- Closes the nose of a robot's wrist body, round the turning tool flange. Clamps the flange bearings and holds their grease seal.
- Datum: the nose face, distances outward.
- The body is steel, 62 × 62 mm at the nose with 4 mm corner radii. Bore 55 mm; M4 threads at 48 × 48 mm.
- Bearing pair 30 × 55: its outer rings end 6 mm inside the face and may be 0.3 mm narrow.
- Seal 40 × 50 × 4 on a Ø40 track, which reaches from inside the bore to 9 mm.
- A turning Ø50 collar begins at 9 mm.
- The bearings push outward with up to 3 kN, from the drive gear and the tool.
- Grease inside, oil mist and scale outside.
- One side carries a zero mark for the collar.
- Quantity: 1,500 a year.

Only 9 mm lie between the nose and the turning collar, and the seal, its seat and the clamping all have to fit there. The plate is 7.5 mm thick. With a 0.6 mm clamp gap under it, it ends 0.9 mm before the collar.

That gap comes from a 6.6 mm spigot in a 6 mm recess: the spigot reaches the outer rings even if they are 0.3 mm narrow. An O-ring in the spigot seals whatever the gap turns out to be. The spigot, 54.97 mm, also centres the seal, whose seat is Ø50 and 5 mm deep.

The outline repeats the body's 62 mm square, which leaves room for four M4 screws outside the spigot. They share the 3 kN at 750 N each.

C45 expands with the steel body and rings. It is turned from thick tube, so spigot and seal seat run true, and then milled square.

The part in CadQuery (millimetres):

```python
"""Flange cap. z = 0 is the plate's underside, 0.6 outside the body's nose face, and z points outward."""

import cadquery as cq

CLEAR = {4: 4.5}  # ISO 273 medium
LEAD_IN = 0.5
SLIP = 0.03  # off a pilot that slides into its bore
CLAMP_GAP = 0.6  # under a cap or gear that clamps bearing rings: a pair of them may be 0.3 narrow
MARK = (10, 3, 1.5)  # zero marks: length, width, depth. A pair stands in line at the zero of each axis, to set its turn count by

PILOT_H = 6
BEARINGS = {"7006DB": (30, 55, 26)}
WRIST_SEAL = (40, 50, 4)
RING_GROOVE = (2.6, 1.6)
RING_Z = -4.3  # where the groove in a pilot starts
TILT_HALF = 31
TILT_R = 31
CAP_T = 7.5
CAP_SCREWS = (48, 48)

TILT_EDGE = 4
CAP_SPIGOT, CAP_BORE = BEARINGS["7006DB"][1], 47  # the spigot centres the seal and clamps the outer rings

plate = (
    cq.Workplane("XY")
    .box(2 * TILT_HALF, 2 * TILT_R, CAP_T, centered=(True, True, False))
    .edges("|Z")
    .fillet(TILT_EDGE)
)
spigot = (
    cq.Workplane("XY", origin=(0, 0, -PILOT_H - CLAMP_GAP))
    .circle((CAP_SPIGOT - SLIP) / 2)
    .extrude(PILOT_H + CLAMP_GAP + 1)
)
groove = (
    cq.Workplane("XY", origin=(0, 0, RING_Z))
    .circle(CAP_SPIGOT / 2 + 1)
    .circle(CAP_SPIGOT / 2 - RING_GROOVE[1])
    .extrude(RING_GROOVE[0])
)

# spigot and stepped bore, with their lead-ins
cap = (
    plate.union(spigot)
    .faces(">Z")
    .workplane(origin=(0, 0, CAP_T))
    .cboreHole(CAP_BORE, WRIST_SEAL[1], WRIST_SEAL[2] + 1)
)
cap = cap.faces("<Z").edges().chamfer(LEAD_IN)
cap = cap.faces(">Z").edges(cq.selectors.RadiusNthSelector(-1)).chamfer(LEAD_IN)
cap = cap.cut(groove)

# screw holes
cap = (
    cap.faces(">Z")
    .workplane(origin=(0, 0, CAP_T))
    .rect(*CAP_SCREWS, forConstruction=True)
    .vertices()
    .hole(CLEAR[4])
)

# zero mark
cap = (
    cap.faces(">Z")
    .workplane(origin=(0, 0, CAP_T))
    .center(TILT_HALF + 1, 0)
    .slot2D(*MARK[:2])
    .cutBlind(-MARK[2])
)

result = cap
```
